Each side of a small indoor robot rides on a rocking steel arm. We need the bearing housing that joins the arm to its pivot pin; 400 are needed a year.

Datum: middle of the pivot pin, x along the pin and outward, y to the rear, z up.

- Pin: 12 mm, ground, fixed in two legs whose inner faces stand at x = ±43.5.
- Arm: 6 mm steel, top face at z = -18, from x = -38 to +10 under the pin. It may be drilled, and screws can come from below.
- Swing: 6 degrees each way, in small movements all day, without regreasing.
- Load: about 210 N on the pin. The tyre also carries about 170 N, 31 mm outboard of the datum, and must not make the arm cock.
- A cover joins the legs; its underside is at z = 16.

What matters here is width along the pin. The tyre's offset makes 170 x 31 = 5.3 N m. With two flanged bronze bushes at the ends, their middles 66 mm apart, that is only 80 N a bush. The block is 80 mm long; with two 3 mm flanges it fills 86 of the 87 mm between the legs. Oil-filled bushes need no grease.

It is sawn from 40 x 30 mm 6061 flat bar, so only the ends are cut, and everything else is drilled in one jig. The 16 mm bore runs right through, which keeps both bush seats in line. A drill alone leaves it too wide to hold a pressed bush, so it is drilled undersize and reamed right through to 16 H7. Its top lies at z = 12; at 6 degrees the corner rises to 14, under the cover at 16.

Four M6 threads and two dowel holes go up from the foot. They sit 14 mm inboard, over the arm's middle, and 14 mm to each side of the pin, which leaves 3 mm between thread and bore.

The part in build123d (millimetres):

```python
"""Pivot block. Its origin lies on the pivot."""

from math import radians, tan
from build123d import *

PITCH = {3: 0.5, 4: 0.7, 5: 0.8, 6: 1, 10: 1.5}
SKIRT_Z = 70
ROCKER_T = 6
WAIST_X = 120
ROCKER_TOP = SKIRT_Z + ROCKER_T  # top face of the arm, on which the block stands
PIVOT_Z = ROCKER_TOP + 18
BLOCK_SCREWS = (24, 28)
SEAT_THREAD = 16
DOWEL_HOLE = 4.1
DOWEL_DEPTH = 10
BLOCK_L, BLOCK_W, BLOCK_H, BLOCK_X = 80, 40, 30, 134  # from flat bar
BUSH_D = 16
ON_FLOOR = (Align.CENTER, Align.CENTER, Align.MIN)
HANGING = (Align.CENTER, Align.CENTER, Align.MAX)
FLIP = Rot(180, 0, 0)


def rocker_seat(screws, d, depth):
    """What the drills take out of a block that is fixed to the rocker: four threads and two dowel holes, down from z = 0."""
    with BuildPart() as part:
        with GridLocations(*screws, 2, 2):
            Cone(d / 2, d / 2 + 0.3, 0.3, align=HANGING)
            Cylinder(d / 2, depth, align=HANGING)
            Cylinder((d - PITCH[d]) / 2, depth + 4, align=HANGING)
        with GridLocations(0, screws[1], 1, 2):
            Cone(DOWEL_HOLE / 2, DOWEL_HOLE / 2 + 0.3, 0.3, align=HANGING)
            Cylinder(DOWEL_HOLE / 2, DOWEL_DEPTH, align=HANGING)
            with Locations((0, 0, -DOWEL_DEPTH)):
                Cone(0, DOWEL_HOLE / 2, DOWEL_HOLE / 2 / tan(radians(70)), align=HANGING)  # point of the drill
    return part.part


foot = ROCKER_TOP - PIVOT_Z
with BuildPart() as part:
    with Locations((0, 0, foot)):
        Box(BLOCK_L, BLOCK_W, BLOCK_H, align=ON_FLOOR)
    with Locations(*[Pos(end * BLOCK_L / 2, 0, 0) * Rot(0, end * 90, 0) for end in (1, -1)]):
        CounterSinkHole(BUSH_D / 2, BUSH_D / 2 + 0.5, counter_sink_angle=90)
    with Locations(Pos(WAIST_X - BLOCK_X, 0, foot) * FLIP):
        add(rocker_seat(BLOCK_SCREWS, 6, SEAT_THREAD), mode=Mode.SUBTRACT)

result = part.part
```
